A bracket that carries a dart launcher grips a frame post underwater. The bracket has half of the clamp; design the half that closes it.

Axes: Z along the post, X from the post toward the bracket, origin on the post's axis.
- Post: laminate tube, 20 mm in diameter.
- The bracket's half begins at X = +0.5 mm. It is rounded, about 52 mm across at its widest, and runs from Z = -32 to +38 mm.
- It has 2.7 mm pilots for 3.5 mm tapping screws at Y = -18 and +18, Z = 0, ending at X = 10.6 mm.
- A 4 mm dowel, 30 mm long, passes the post along X at Z = 0 and ends at X = +15 mm, in a blind hole in the bracket. It is put in from your side and ends at X = -15 mm; it must not fall out.
- A knock on the launcher twists the clamp about the post with 6.5 N m.
- Hands and cables pass close by, so no sharp edges.
- Supply one a year, for use in fresh water.

The dowel carries the twist. In each half it bears on 5 mm of nylon, centred 12.5 mm from the post's axis. Over the 25 mm between the two places, 6.5 N m is 260 N, so the stress is 260 / (4 × 5) = 13 MPa, within what PA12 takes.

The dowel's hole is blind and ends 15.5 mm from the post's axis. Once the cap is on, the dowel is shut in and needs no other lock.

Outside, the cap continues the bracket's egg shape, 70 mm tall and about 26 mm in radius, so no step between the halves catches a cable. It stops 0.5 mm short of the post's middle. The 1 mm gap between the halves lets the screws draw them onto the tube.

The screws have 4 mm holes and 7.6 mm recesses, whose seats lie 12 mm from the axis. A 22 mm screw thus ends 10 mm past that axis, in the bracket. The egg falls away fast beside the screws: on seats at 15 mm, a head 6.6 mm wide and 2.9 mm high would stand about 0.7 mm out of it on its outer side. At 12 mm the head lies about 1 mm inside the egg. The recesses' rims and the outer edges along the gap are rounded to 0.5 mm, for the sake of hands and cables. On its outer side a recess has a thin lip, where this rounding takes about 1.8 mm of the depth; the recess is 2.6 mm deep there, but with a seat at 13 mm it would be only 1.6 mm. For one such rounded piece, powder printing is the short way.

CAD program (CadQuery, mm):

```python
"""Arm cap; the arm is the launcher's bracket.

The origin is the brief's, on the post's axis, but the axes are the vehicle's: X to the stern, Y to starboard, Z up.
The post leans 22 degrees from Z; the plane ARM_CLAMP has the brief's axes.
"""

import math
import cadquery as cq

STARBOARD = 1
BOW = -1
UPPER = 1
Z = cq.Vector(0, 0, 1)
TAPPING_CLEAR = 4
TAPPING_HEAD = 7.6
THRUST_Z = 440
PLATE_Y, PLATE_T, BEND_R = 255, 3.42, 4.5
EAR_ROOT = 241
EAR_ANGLE = 55
EAR_PIN = 12
EAR_PITCH = 26
TUBE_D = 20
TANG_T = 5
POST_RUN = 104
POST_RISE = 257
CLAMP_GAP = 1
DOWEL_L = 30
DOWEL_HOLE = 4.1
ARM_Y = 163
ARM_CLAMP_Z = 512


def sin(angle):
    return math.sin(math.radians(angle))


def cos(angle):
    return math.cos(math.radians(angle))


def bend_end(angle):
    """Where the middle of the side plate leaves a bend: how far on, and how far from the centre line."""
    middle = BEND_R + PLATE_T / 2
    return middle * sin(angle), PLATE_Y - PLATE_T / 2 - middle * (1 - cos(angle))


def post(side, end, level):
    """The post's foot and its direction."""
    along = cq.Vector(end * cos(EAR_ANGLE), -side * sin(EAR_ANGLE), 0)
    normal = cq.Vector(end * sin(EAR_ANGLE), side * cos(EAR_ANGLE), 0)
    on, out = bend_end(EAR_ANGLE)
    root = cq.Vector(end * (EAR_ROOT + on), side * out, THRUST_Z + level * EAR_PITCH / 2)
    foot = root + along * EAR_PIN - normal * ((PLATE_T + TANG_T) / 2)
    return foot, (along * POST_RUN + Z * (level * POST_RISE)).normalized()


def arm_clamp_plane():
    """On the launcher's post: Z runs up the post, X toward the arm."""
    foot, way = post(STARBOARD, BOW, UPPER)
    centre = foot + way * ((ARM_CLAMP_Z - foot.z) / way.z)
    toward = cq.Vector(-300, ARM_Y, ARM_CLAMP_Z) - centre
    return cq.Plane(origin=(0, 0, 0), xDir=toward - way * toward.dot(way), normal=way)


ARM_CLAMP = arm_clamp_plane()
ARM_SCREW = 18
# Deep enough for the screw heads to lie inside the egg, and for the recesses' rims to be rounded
ARM_SEAT = 12
EDGE_R = 0.5

profile = (
    cq.Sketch()
    .polygon([(0, -32), (16, -32), (30, -8), (16, 38), (0, 38), (0, -32)])
    .vertices(cq.selectors.NearestToPointSelector((30, -8, 0)))
    .fillet(44)
    .reset()
    .vertices(cq.selectors.NearestToPointSelector((16, -32, 0)))
    .fillet(3)
    .reset()
    .vertices(cq.selectors.NearestToPointSelector((16, 38, 0)))
    .fillet(5)
    .reset()
)
egg = cq.Workplane("XZ").placeSketch(profile).revolve(360, (0, 0, 0), (0, 1, 0))

# Half of the egg-shaped clamp; a dowel through the post keeps the launcher's aim
other_half = (
    cq.Workplane("XY")
    .box(40 + CLAMP_GAP / 2, 80, 80, centered=(False, True, True))
    .translate((-CLAMP_GAP / 2, 0, 0))
)
tube = cq.Workplane("XY").circle(TUBE_D / 2).extrude(40, both=True)
dowel = cq.Workplane("YZ").circle(DOWEL_HOLE / 2).extrude(-(DOWEL_L / 2 + 0.5))

screws = [(-ARM_SCREW, 0), (ARM_SCREW, 0)]
shanks = cq.Workplane("YZ").pushPoints(screws).circle(TAPPING_CLEAR / 2).extrude(-40)
heads = (
    cq.Workplane("YZ", origin=(-ARM_SEAT, 0, 0))
    .pushPoints(screws)
    .circle(TAPPING_HEAD / 2)
    .extrude(-(40 - ARM_SEAT))
)

cap = egg.cut(other_half).cut(tube).cut(dowel).cut(shanks).cut(heads)

# The recesses' rims and the edges along the gap; the rounding runs on along the edges that follow smoothly
cap = (
    cap.faces("%REVOLUTION")
    .edges()
    .filter(lambda e: e.geomType() != "CIRCLE")
    .fillet(EDGE_R)
)

result = cq.Workplane(obj=cap.val().moved(cq.Location(ARM_CLAMP)))
```
